Please design the member that ties a front post to a rear post at the top of a welded cabinet frame, and props the lift-off roof between them.

The posts' facing sides are 1696.5 mm apart, and both are 60 mm wide. The member's top must lie level with the rear post's, since the 2 mm steel roof rests there; the front post ends 3 mm lower. Cables cross underneath, so it may reach no more than 50 mm down.

Its share of the roof weighs about 150 N, spread along the length. The roof is bolted elsewhere and needs no fixing here. The place is dry and indoors, and the frame is painted after welding. One per cabinet, 20 cabinets a year.

A straight tube does all of this. I choose 40 × 40 × 3 mm hollow section in S235. It stays 10 mm inside the depth limit, and leaves 10 mm of post on each side for the welds.

With its own weight it carries about 206 N over 1696.5 mm. For a second moment of area near 93,000 mm⁴, the simply supported sag is 5 × 206 × 1696.5³ / (384 × 210,000 × 93,000) = 0.7 mm, which a sheet roof does not notice. Welded ends reduce it further.

There are no holes, because nothing is fastened to it. It is sawn square to length, welded between the posts and powder coated with the frame.

The model, in build123d:

```python
"""Roof bow, drawn upright: its length runs along z from one sawn end at z = 0. In the frame it lies level, with any of its four like sides on top."""

from build123d import *

SHEET = 1.5
DEPTH = 1800
POST = 60
SLIM = 40
TUBE_WALL = 3
STUD_PLATE = (30, 50, 2)
BAY_Y0, BAY_Y1 = SHEET + STUD_PLATE[2] + SLIM, DEPTH - POST  # the sides' clear span
BAY_L = BAY_Y1 - BAY_Y0
wide = SLIM
high = SLIM
wall = TUBE_WALL
length = BAY_L

with BuildPart() as tube:
    with BuildSketch():
        RectangleRounded(wide, high, 2 * wall)
        RectangleRounded(wide - 2 * wall, high - 2 * wall, wall, mode=Mode.SUBTRACT)
    extrude(amount=length)

result = tube.part
```
